This is the upper cover for the electronics in the middle of a crop spraying drone. It must shed rain and chemical spray, stand years of sun, and come off for service.

Measured from the vertical centre axis and the parting plane with the lower cover:
- The lower cover's rim is a circle of 159 mm radius, cut by eight flats at 152. Foam in the joint works at a 2 mm gap, half of it above the plane.
- Four arm tubes leave at 90° to each other, rising by 3°. Their axes cross the plane at radius 157, where each wears an O-ring, 44.1 mm over the outside, to be squeezed by about a sixth.
- Four M3 posts stand at radius 62, midway between the arms, with tops at 60.4.
- The frame plate reaches radius 144 toward the arms at height 24.4; the controller in the middle is 51.4 high.
- Antenna collars on the arms begin at radius 185.
- Yearly need: 100.

A hundred covers a year don't pay for an injection mould, so this one is vacuum-formed over a single tool, then trimmed and drilled. ASA keeps its strength and colour in the sun. The wall is 1.4 mm.

Forming wants draft and soft corners: the sides lean by 5° to 6°, and the shoulder has a 22 mm radius between the flats. The flats cut through the shoulder, though, and alone would leave a sharp edge round most of it, with a turn of 49° at the middle of each flat; the tunnels would meet the flats in sharp corners. Both are therefore rounded, by 3 mm on the inner side of each bend and 4.4 mm on the outer, which keeps the wall at 1.4 mm. At the height of the frame plate the flats are still about 148 mm out inside, so the plate's edge clears by 4 mm. The eight flats continue those of the lower cover. Its designer is asked to round its tunnel corners alike; left sharp, they would put the two rims 1.2 mm out of line there.

The top is level out to about 68 mm, so the screws' sealing washers lie flat on the posts at 62. Beyond that it falls toward the shoulder, and water runs off. The holes are 3.6 mm.

Half tunnels of 43 mm bore reach out to 161 mm over the arms. They squeeze the 3 mm cord of each O-ring by 0.55 mm, or 18%. The rounding at their inner ends stops at 155 mm, so the O-rings at 157 bear on straight bore.

CAD program (CadQuery, mm):

```python
"""Canopy."""

import cadquery as cq

SHEET = 1.9
FRAME_Z, PLATE_GAP = 446, 50
ROOF_Z = FRAME_Z + PLATE_GAP / 2
OVER_Z = ROOF_Z + SHEET
POST_R = 62
CANOPY_POST = 36
RIM_Z, SEAM, SHELL_T, SHELL_HOLE = 448.5, 2, 1.4, 3.6
SHELL_R, SHELL_FLAT, SHELL_DRAFT = 159, 152, 6
SHELL_EDGE = 3  # on the inner side of each bend, where flats meet shoulder and tunnels
TUNNEL_D = 43
TUNNEL_END = 161
CANOPY_H = OVER_Z + CANOPY_POST + SHELL_T - RIM_Z
CANOPY_SHAPE = (CANOPY_H, (155, 47, 22), (80, 120))  # height; shoulder: radius, height, blend; crown: radius, blend


def dome(shape, inset, skirt=0):
    """A half shell's solid, `inset` under its skin: a dome with eight flats and four arm tunnels; `skirt` runs on past the parting."""
    height, (shoulder_r, shoulder_z, shoulder_blend), (crown_r, crown_blend) = shape
    foot_r = SHELL_R + (SHELL_R - shoulder_r) / shoulder_z * 40
    # half a section, which reaches past the axis by as much as the inset takes away
    section = (
        cq.Sketch()
        .polygon([(-inset, -40), (foot_r, -40), (shoulder_r, shoulder_z), (crown_r, height), (-inset, height), (-inset, -40)])
        .vertices(cq.selectors.NearestToPointSelector((shoulder_r, shoulder_z, 0)))
        .fillet(shoulder_blend)
        .reset()
        .vertices(cq.selectors.NearestToPointSelector((crown_r, height, 0)))
        .fillet(crown_blend)
        .reset()
    )
    outline = section.wires().val()
    if inset:
        outline = outline.offset2D(-inset)[0]
    # turned midway between two flats, so that the seam of the revolved faces keeps clear of the rounded edges
    solid = (
        cq.Workplane("XY")
        .add(outline)
        .toPending()
        .revolve(360, (0, 0, 0), (0, 1, 0))
        .rotate((0, 0, 0), (1, 0, 0), 90)
        .rotate((0, 0, 0), (0, 0, 1), 22.5)
    )
    flat = (
        cq.Workplane("YZ")
        .workplane(offset=-inset)
        .rect(400, 400)
        .extrude(100)
        .rotate((0, 0, 0), (0, 1, 0), -SHELL_DRAFT)
        .translate((SHELL_FLAT, 0, 0))
    )
    for k in range(8):
        solid = solid.cut(flat.rotate((0, 0, 0), (0, 0, 1), 45 * k))
    # all planes but foot and crown
    solid = solid.faces("%PLANE exc |Z").edges("not <Z").fillet(SHELL_EDGE + SHELL_T - inset)
    for plane in ("YZ", "XZ"):
        solid = solid.union(
            cq.Workplane(plane).circle(TUNNEL_D / 2 + SHELL_T - inset).extrude(TUNNEL_END + skirt + inset, both=True)
        )
    # where the tunnels pass through the flats
    rims = [e for f in solid.faces("%PLANE").vals() for w in f.innerWires() for e in w.Edges()]
    solid = solid.newObject(rims).fillet(SHELL_EDGE + inset)
    below = cq.Workplane("XY", origin=(0, 0, SEAM / 2 - skirt - inset)).rect(400, 400).extrude(-100)
    return solid.cut(below)


skin, room = dome(CANOPY_SHAPE, 0), dome(CANOPY_SHAPE, SHELL_T)
holes = cq.Workplane("XY").polarArray(POST_R, 45, 360, 4).circle(SHELL_HOLE / 2).extrude(2 * CANOPY_H)
piece = skin.cut(room).cut(holes)

result = piece
```
